Batteries and electronics of a diving vessel ride in a dry round bay. Design the bay's wall.

- Sea pressure outside: 10 bar at 100 m, with air at normal pressure inside.
- Each end is glued into a ring socket 221.2 mm across and 35 mm deep. The socket floors are 1,095 mm apart.
- One stiff collar is bonded round the outside. A set screw in it bears on the tube's bare metal and joins the tube to the collar's zinc anode. The longest stretch without support, between collar and socket, is 693 mm.
- The equipment slides in on a disc of 212 mm.
- Seals are in the end rings, not in this part.
- Low mass matters, and so does cost: 100 a year.

Buckling decides here, not strength. At 10 bar the hoop stress is only 1 × 110 / 3.5 = 31 MPa. For a 693 mm bay, the usual short-tube formula gives collapse at about 19 bar with a 3.5 mm aluminium wall. A 3 mm wall would give about 13 bar, too little margin for a tube that is never quite round.

So the part is standard drawn 6061-T6 tube, 220 mm outside and 213 mm inside, sawn to 1,095 mm. The outside leaves 0.6 mm all round in the sockets for glue, and the bore passes the 212 mm disc.

Nothing else is machined. Because no O-ring touches it, the drawn surface and roundness are good enough, and a saw cut is the whole cost of shaping. Holes would need seals, so it has none. Paint protects the outside, except the bands under the glue and the spot under the collar's set screw, which stay bare. Where the paint is scratched, the zinc anode guards the metal.

CAD program (CadQuery, mm):

```python
"""Pressure tube."""

import cadquery as cq

TUBE_D = 220
TUBE_WALL = 3.5
TUBE_LONG = 2340
TUBE_BORE = TUBE_D - 2 * TUBE_WALL
RING_LONG = 35
BALLAST, WEBS = {"Fore": 975, "Aft": 220}, {"Fore": 15, "Aft": 12}  # length of the ballast tank at each end of the dry bay, and thickness of the bulkhead between them
PORT_RING = 46
JOINT_FLANGES = (12, 10)

CAP_Z = TUBE_LONG / 2 + RING_LONG  # from the middle of the whole pressure hull, tanks included, to either end
JOINT_Z = -PORT_RING - JOINT_FLANGES[0]  # from the fore bulkhead's dry face aft to the joint where the pressure hull opens
TUBE_LENGTHS = {**{end: length - RING_LONG for end, length in BALLAST.items()}, "Dry": 2 * CAP_Z - sum(BALLAST.values()) - sum(WEBS.values()) + JOINT_Z - RING_LONG}


def make_pressure_tube(section):
    """Drawn tube as it comes: its ends are bonded, and every O-ring seals in a turned ring."""
    return cq.Workplane("XY").circle(TUBE_D / 2).circle(TUBE_BORE / 2).extrude(TUBE_LENGTHS[section])


result = make_pressure_tube("Dry")
```
